Needed: 50,000 a year, one for each talking robot.

The robot has a loudspeaker and a microphone in one case. Sound that leaks from the front of the speaker into the case weakens the voice outside and reaches the microphone. This piece closes that path.

- Speaker side: a flat frame 52 mm square with a round opening of 43 mm, in which the cone moves. Its four mounting holes, 4.9 mm across, lie on a 42 mm square.
- Case side: a round wall standing toward the frame, 45.6 mm inside and 48.4 mm outside at its end.
- Posts in the case hold the frame 1.0 mm from that wall.
- The piece must not touch the cone, lift the frame off its posts or buzz.
- It should stay in place while the speaker is turned over and fitted.

The posts set the gap, so the seal has to be soft enough to yield to them. I use a ring of self-adhesive foam, 1.5 mm thick, squeezed to 1.0 mm. That third takes up unevenness along the wall's edge, and the foam damps any buzz.

The ring is 50 mm outside and 44 mm inside. It overlaps the round wall by 0.8 mm on both sides, so it still seals if it is stuck on slightly off centre. Inside, it leaves 0.5 mm all round to the cone's opening. Outside, it stays more than 2 mm away from the mounting holes.

It sticks to the speaker's frame before fitting. A flat ring is cut on a steel-rule die, so it needs no mould.

The part in FreeCAD (millimetres):

```python
"""Speaker gasket."""

import FreeCAD as App
import Part
from FreeCAD import Vector

GASKET_D = 50
GASKET_W = 3
GASKET_T = 1.5

gasket = Part.makeCylinder(GASKET_D / 2, GASKET_T)
hole = Part.makeCylinder(GASKET_D / 2 - GASKET_W, GASKET_T + 2, Vector(0, 0, -1))

result = gasket.cut(hole)
Part.show(result)
```
